Build 3,000 a year of the frame round an incubator's mouth. It carries two doors, each hung on either side. Positions: from the middle, seen from behind, and the bench.

- Chamber: 492 × 667 mm outside, corner radius 21, centre 497.5 high. A gasket foot needs a 3 mm gap all round.
- Case: 618 mm wide inside, roof underside at 899. The base's front lip reaches up to 43.
- The outer door's magnetic seal lands 12 mm wide, 297 to each side and at heights 109 and 881.
- Outer hinges: M5, 12 mm behind the face, at 105, 145, 805 and 845; 45 N sideways a pair.
- Glass door, M4: pivots at +262, heights 242.5, 262.5, 732.5 and 752.5, 23 N a pair; keeper at −262, heights 457.5 and 473.5, 22 N. Turned half round for the other hand.
- Chamber screws, M4: ±262 at 347.5 and 647.5.
- 12 mm snap-in fittings: ±266 at 62 and 86; −200 at 855.
- Plugs in the case, which the flanges must clear: 5 mm in the roof at ±255, 14 mm behind the face; 12 mm in both sides at height 40, 15 mm behind the face.

The outer door is held by magnets, so the face must be magnetic and flat. Galvanised steel does both; stainless 304 would not hold the seal. The frame is laser cut from 1.5 mm sheet and folded.

The opening is 492 + 2 × 3 = 498 mm wide and 673 mm high with 24 mm corners, which leaves 3 mm round the chamber for the gasket's foot. The seal's outer edge runs 303 mm from the middle, and the face stays flat to 306 mm, where the bend begins.

Flanges 30 mm deep run back along both sides and the top. They lie against the case for welding and take the hinge nuts 12 mm behind the face, clear of the bend. The bottom has no flange: the face runs down to 22 mm and laps the base's lip by 21 mm.

Both hands are built in: eight 6.4 mm holes for M5 clinch nuts and twelve 5.4 mm holes for M4. Changing sides needs no drilling.

The part in CadQuery (millimetres):

```python
"""Front frame. x = 0 is the middle and z = 0 the bench; the face lies at y = 560 and looks to +y."""

import cadquery as cq

T = 1
T2 = 1.5
W, D, H, BASE_Z = 620, 560, 900, 18
X = W / 2
FRAME_FLANGE = 30
CH_W = 490
CH_H = 665
CH_R = 20
CH_Z = 497.5
RIM_GAP = 3
PIVOT_X = 262
PIVOT_Z = (CH_Z - 245, CH_Z + 245)
DOOR_Z = 475
HINGE_Y = 568
HINGE_Z = (DOOR_Z - 350, DOOR_Z + 350)
HINGE_PITCH = 40
LEAD_X = 266
LEAD_Z = (86, 62)
SIDES = (-1, 1)

# (y, z) on both sides
CASE_HINGE_HOLES = [(HINGE_Y - HINGE_PITCH / 2, z + v * HINGE_PITCH / 2) for z in HINGE_Z for v in SIDES]
BIG_PLUGS = [(545, 40)]
# (x, y) on the top
TOP_PLUGS = [(s * 255, 546) for s in SIDES]
# (x, z) on the front
LUG_SCREWS = [(s * PIVOT_X, CH_Z + v * 150) for s in SIDES for v in SIDES]
PIVOT_SCREWS = [(PIVOT_X, z + v * 10) for z in PIVOT_Z for v in SIDES]
KEEPER_SCREWS = [(-PIVOT_X, CH_Z - v) for v in (24, 40)]
SPARE_SCREWS = [(-px, 2 * CH_Z - pz) for px, pz in PIVOT_SCREWS + KEEPER_SCREWS]  # for the glass door hung the other way
DOOR_SWITCH = (-200, 855)
FRAME_LEADS = [(-s * LEAD_X, z) for s in SIDES for z in LEAD_Z]


def front_holes(places, d, depth=4):
    return cq.Workplane("XZ", origin=(0, D, 0)).pushPoints(places).circle(d / 2).extrude(depth)


def side_holes(places, d):
    """Holes through both side flanges."""
    return cq.Workplane("YZ").pushPoints(places).circle(d / 2).extrude(X, both=True)


def top_holes(places, d, depth=4):
    return cq.Workplane("XY", origin=(0, 0, H)).pushPoints(places).circle(d / 2).extrude(-depth)


x, top, back = X - T, H - T, D - FRAME_FLANGE

# front sheet with its two side flanges
low, height = BASE_Z + 4, top - 3 - (BASE_Z + 4)
sheet = (
    cq.Workplane("XY", origin=(0, back, low))
    .box(2 * x, FRAME_FLANGE, height, centered=(True, False, False))
    .edges("|Z and >Y")
    .fillet(2 * T2)
    .cut(
        cq.Workplane("XY", origin=(0, back, low))
        .box(2 * (x - T2), FRAME_FLANGE - T2, height, centered=(True, False, False))
        .edges("|Z and >Y")
        .fillet(T2)
    )
)

# top flange
top_flange = (
    cq.Workplane("XY", origin=(0, back, top - 10))
    .box(2 * (x - 3), FRAME_FLANGE, 10, centered=(True, False, False))
    .edges("|X and >Y and >Z")
    .fillet(2 * T2)
    .cut(
        cq.Workplane("XY", origin=(0, back, top - 10))
        .box(2 * (x - 3), FRAME_FLANGE - T2, 10 - T2, centered=(True, False, False))
        .edges("|X and >Y and >Z")
        .fillet(T2)
    )
)

opening = (
    cq.Workplane("XZ", origin=(0, D, CH_Z))
    .rect(CH_W + 2 * (T + RIM_GAP), CH_H + 2 * (T + RIM_GAP))
    .extrude(T2)
    .edges("|Y")
    .fillet(CH_R + T + RIM_GAP)
)

frame = (
    sheet.union(top_flange)
    .cut(opening)
    .cut(side_holes(CASE_HINGE_HOLES, 6.4))
    .cut(front_holes(PIVOT_SCREWS + KEEPER_SCREWS + SPARE_SCREWS, 5.4))
    .cut(front_holes(LUG_SCREWS, 4.5))
    .cut(top_holes(TOP_PLUGS, 7))
    .cut(side_holes(BIG_PLUGS, 14))
    .cut(front_holes([DOOR_SWITCH, *FRAME_LEADS], 12))
)

result = frame
```
